Two of these levers, twenty a year, turn a piston's stroke into the grip of a subsea hand with parallel jaws. Each turns on an 8 mm pin, 42 mm off the hand's axis and 36 mm above the palm's seat on the spindle, in a slot 20.4 wide, and carries the jaw on a second 8 mm pin, 62 mm from the first to match a parallel link; it swings 50°, from 3° inward of upright when shut. On the hand's axis a spool with a groove 15.24 wide and 38 mm collars drives it, moving from 24.2 to 47.8 mm above the same seat, with 9.8 kN on each lever to close and 11.9 kN to open; the jaw grips with 4.0 kN or more, in sea water.

The spool's stroke of 23.7 mm over 50° fixes the short arm: 2 × 28 × sin 25° = 23.7, so it is 28 long. It points inward and 22° down from square to the long arm, which makes it swing 25° each side of level and keeps its leverage even.

Its tip is a 7.5 mm radius that rolls and slides in the groove under up to 11.9 kN. That wants a hard surface, so the crank is 420, milled round on its carrier, hardened, and its bores ground to 8.05. The steel can pit in sea water.

At 20 mm thick it fills the slot with 0.2 a side. The web between the arms runs into the hub, so the crank is 27.8 across at the pivot's bore, and the opening moment of 11.9 × 28 = 333 N m makes about 160 MPa at its edge there. Two hollows of 5.5 mm radius behind the tip let it swing past the collars. Their centres lie 7.7 mm behind the tip's centre and 10.5 mm off the short arm's middle line, which clears a collar's edge by 0.2 mm at both ends of the swing. A stouter neck, with the centres at 7 and 11.2 mm, fails there: in the last 4° the edge meets the hollow by up to 0.16 mm, and bears there instead of on the tip. At the shut end that shortens the push's lever from 25.4 to about 23.5 mm, so the jaw grips with only 9.8 × 23.5 / 62 = 3.7 kN, short of the 4.0 it needs. With the tip bearing it grips with 9.8 × 25.4 / 62 = 4.0 kN. The neck between the hollows is 10 wide and sees 275 MPa, which hardened 420 bears.

The part in FreeCAD (millimetres):

```python
"""Crank. The origin is on the pivot pin's axis, at half the thickness; z runs along the long arm, and -x points to the hand's axis."""

import math
import FreeCAD as App
import Part
from FreeCAD import Vector

Y = Vector(0, 1, 0)
JAW_PLAY = 0.05
LINK_T = 20
JAW_PIN = 8
LINK_L = 62
CRANK_LEVER = 28
CRANK_TIP = 7.5
CRANK_SWING = 50
JAW_SHUT = -3


def polar(r, angle):
    return r * math.cos(math.radians(angle)), r * math.sin(math.radians(angle))


def belt(*wheels):
    """A face in x and z of tangents and arcs, anticlockwise round circles (u, v, r): r < 0 is hollow."""
    def point(wheel, turn):
        u, v, r = wheel
        x, z = polar(r, turn)
        return Vector(u + x, 0, v + z)

    turns = []
    for (u, v, r), (p, q, s) in zip(wheels, wheels[1:] + wheels[:1]):
        turns.append(math.degrees(math.atan2(q - v, p - u) - math.acos((r - s) / math.hypot(p - u, q - v))))

    edges = []
    for i, wheel in enumerate(wheels):
        start, end = turns[i - 1], turns[i]
        sweep = (end - start) % 360
        if wheel[2] < 0:
            sweep -= 360  # hollow arcs run clockwise
        a, b = point(wheel, start), point(wheel, end)
        c = point(wheels[(i + 1) % len(wheels)], end)
        edges.append(Part.Arc(a, point(wheel, start + sweep / 2), b).toShape())
        edges.append(Part.LineSegment(b, c).toShape())
    return Part.Face(Part.Wire(edges))


def slab(face, start, end):
    """Extrudes a face that lies in x and z from start to end along y."""
    return face.translated(Y * start).extrude(Y * (end - start))


def pin_holes(points, d, half):
    """Bores along y through (x, z), half deep to each side."""
    return [Part.makeCylinder(d / 2, 2 * half, Vector(x, -half, z), Y) for x, z in points]


def crank_lever(shut):
    """The circles of a crank's lever, whose round tip runs in the spool's groove: upper waist, tip, lower waist."""
    def along(u, v, r):
        a = math.radians(shut + CRANK_SWING / 2)
        return -u * math.cos(a) - v * math.sin(a), -u * math.sin(a) + v * math.cos(a), r

    # at both ends of the swing the waists clear the edges of the spool's collars by 0.2
    return [along(CRANK_LEVER - 7.7, 10.5, -5.5), along(CRANK_LEVER, 0, CRANK_TIP), along(CRANK_LEVER - 7.7, -10.5, -5.5)]


stock = 0

p = slab(belt((0, 0, 10.5), (0, LINK_L, 9), *crank_lever(JAW_SHUT)), -LINK_T / 2, LINK_T / 2)
p = p.cut(pin_holes([(0, 0), (0, LINK_L)], JAW_PIN + JAW_PLAY - stock, LINK_T))

result = p
Part.show(result)
```
